This shaft turns once per sachet, at up to 60 rpm, and passes 45 N m to the sealing jaws and the cutter. 300 a year.

Datum: front face of the front bearing, rearward positive, in mm.
- Two ball bearings, bore 20, width 12, starting at 0 and 36.
- Drive sprocket, hub 55 to 76, key 6 × 6 × 18; its chain pulls 1,480 N down at 58.
- Jaw sprocket, hub 85 to 106, same key; up to 1,970 N up at 88.
- Two cams, 18 long, from 112 and 136, held by set screws.
- A gear turning freely on a 28 mm bush, −30 to −2.
- A clutch sleeve, −77 to −30, which slides 8 forward on a 6 × 6 × 40 key. Its 4.5 mm sprung ball, at −46, must hold it in both positions.

All hubs have a 20 mm bore.

Everything has a 20 mm bore, so the shaft is nearly plain, 246.5 mm long, in C45. It is turned from bright bar and ground. Small steps make the fits: 20.00 mm under the bearings, 19.98 behind them so that sprockets and cams slip on, and 19.96 in front, where the bush turns and the sleeve slides.

Four circlip grooves hold the two bearings, the gear and the sleeve's end stop. Three closed keyseats drive the sprockets and the sleeve. Opposite the sleeve's key, two 3.5 mm seats 8 mm apart catch the ball.

The section to watch is the groove behind the rear bearing, 19 mm in diameter. With all the torque going to the jaws, the moment is 1,970 × 40 − 1,480 × 10 = 64 N m, or about 95 MPa in bending. The groove's sharp corners raise that locally, so the 45 N m limit must be kept.

The model, in build123d:

```python
"""Main shaft. It lies along z, rearward positive; the datum, the front face of the front bearing, is at z = 92."""

from math import acos, atan2, cos, degrees, hypot, radians, sin, tan
from build123d import *

FLOOR = 180
MAIN_Z = 525  # main shaft, one turn a bag
JAW_Z = 750
KEYS = {11: (4, 4, 2.5, 1.8), 14: (5, 5, 3, 2.3), 18: (6, 6, 3.5, 2.8), 20: (6, 6, 3.5, 2.8), 25: (8, 7, 4, 3.3)}  # DIN 6885: b, h, t1, t2
CIRCLIPS = {12: (11.5, 1), 18: (17, 1.2), 20: (19, 1.2), 25: (23.9, 1.2), 40: (37.5, 1.75)}  # DIN 471: groove, thickness
SLIP_FIT = 0.02  # a ground seat under the bore of its hub or bearing
CUT = Mode.SUBTRACT
X, Y, Z = Vector(1, 0, 0), Vector(0, 1, 0), Vector(0, 0, 1)


def polar(r, angle, about=(0, 0)):
    return about[0] + r * cos(radians(angle)), about[1] + r * sin(radians(angle))


def outline(corners):
    """A face through corners (u, v) or (u, v, radius)."""
    spots, runs = [Vector(c[0], c[1]) for c in corners], []
    for k, corner in enumerate(corners):
        here = spots[k]
        if len(corner) < 3 or not corner[2]:
            runs.append([here])
            continue
        back, on = (spots[k - 1] - here).normalized(), (spots[(k + 1) % len(spots)] - here).normalized()
        half, r = radians(back.get_angle(on)) / 2, corner[2]
        runs.append([here + back * (r / tan(half)), here + (back + on).normalized() * (r / sin(half) - r), here + on * (r / tan(half))])
    return linked(runs)


def linked(runs):
    """A face through single points and three-point arcs, with straight lines between them."""
    edges = []
    for run, following in zip(runs, runs[1:] + runs[:1]):
        if len(run) == 3:
            edges.append(Edge.make_three_point_arc(*run))
        if (Vector(run[-1]) - Vector(following[0])).length > 1e-5:
            edges.append(Edge.make_line(run[-1], following[0]))
    return Face(Wire(edges))


def hull(a, ra, b, rb):
    """The face round two circles."""
    lead, wrap = degrees(atan2(b[1] - a[1], b[0] - a[0])), degrees(acos((ra - rb) / hypot(b[0] - a[0], b[1] - a[1])))
    return linked([[polar(ra, lead + t, a) for t in (wrap, 180, -wrap)], [polar(rb, lead + t, b) for t in (-wrap, 0, wrap)]])


def prism(axis, section, a, b, mode=Mode.ADD):
    """Extrudes a section from a to b along an axis; it is drawn in (y, z) for "x", (x, z) for "y" and (x, y) for "z"."""
    plane, direction = {"x": (Plane.YZ.offset(a), X), "y": (Plane.XZ.offset(-a), Y), "z": (Plane.XY.offset(a), Z)}[axis]
    extrude(plane * (outline(section) if isinstance(section, list) else section), amount=b - a, dir=direction, mode=mode)


def rounds(axis, d, centres, a, b, mode=Mode.ADD):
    """Cylinders from a to b along an axis, their centres given as for prism."""
    a, b = sorted((a, b))
    planes = [Plane({"x": (a, u, v), "y": (u, a, v), "z": (u, v, a)}[axis], z_dir={"x": X, "y": Y, "z": Z}[axis]) for u, v in centres]
    add([Solid.make_cylinder(d / 2, b - a, plane) for plane in planes], mode=mode)


def drill(axis, d, centres, a, b):
    rounds(axis, d, centres, a, b, CUT)


def spun(profile, mode=Mode.ADD):
    """Revolves a closed profile (r, z) about z."""
    revolve(Plane.XZ * outline(profile), Axis.Z, mode=mode)


def turned(start, *steps, bore=0, edge=0.5, mode=Mode.ADD):
    """A stepped round along z from start: each step is (diameter, where it ends); both ends are chamfered."""
    profile, z = [], start
    for d, end in steps:
        profile += [(d / 2, z), (d / 2, end)]
        z = end
    if edge:
        (r0, z0), (r1, z1) = profile[0], profile[-1]
        profile = [(r0 - edge, z0), (r0, z0 + edge), *profile[1:-1], (r1, z1 - edge), (r1 - edge, z1)]
    spun([(bore / 2, start), *profile, (bore / 2, z)], mode)


def keyseat(d, start, length):
    """A closed DIN 6885 seat in a shaft, on its +x side."""
    b, _, deep, _ = KEYS[d]
    prism("x", hull((0, start + b / 2), b / 2, (0, start + length - b / 2), b / 2), d / 2 - deep, d, CUT)


def clip_groove(d, start):
    """A DIN 471 groove in a shaft."""
    groove, t = CIRCLIPS[d]
    turned(start - 0.05, (d + 1, start + t + 0.05), bore=groove, edge=0, mode=CUT)


OUTPUT_Z = FLOOR + 50
SPROCKET_KEY = 18
MAIN_D = 20
DRIVE_CHAIN = dict(y=150, z=(OUTPUT_Z, MAIN_Z), teeth=(20, 20), links=82)
JAW_CHAIN = dict(y=180, z=(MAIN_Z, JAW_Z), teeth=(15, 30), links=70)
MAIN_HOUSING_Y = (92, 140)
CAM_Y = (204, 228)
DOG_Y = (55, 62)
SLEEVE_Y = 15
FEATHER = (10, 40)
CLUTCH_STROKE = 8
MAIN_CLIPS = (MAIN_HOUSING_Y[0] - 1.2, MAIN_HOUSING_Y[1], DOG_Y[1] - 1.3, SLEEVE_Y - CLUTCH_STROKE - 1.2)
DETENT_Y = 46
DETENT_HOLE = 3.5

with BuildPart() as shaft:
    turned(3.5, (MAIN_D - 2 * SLIP_FIT, MAIN_HOUSING_Y[0] - 1), (MAIN_D, MAIN_HOUSING_Y[1] + 1), (MAIN_D - SLIP_FIT, CAM_Y[1] + 22))  # shaft seat 6004
    for y in MAIN_CLIPS:
        clip_groove(MAIN_D, y)
    for start, length in (FEATHER, (DRIVE_CHAIN["y"] - 1, SPROCKET_KEY), (JAW_CHAIN["y"] - 1, SPROCKET_KEY)):
        keyseat(MAIN_D, start, length)
    drill("x", DETENT_HOLE, [(0, DETENT_Y), (0, DETENT_Y - CLUTCH_STROKE)], -10, -8)

result = shaft.part
```
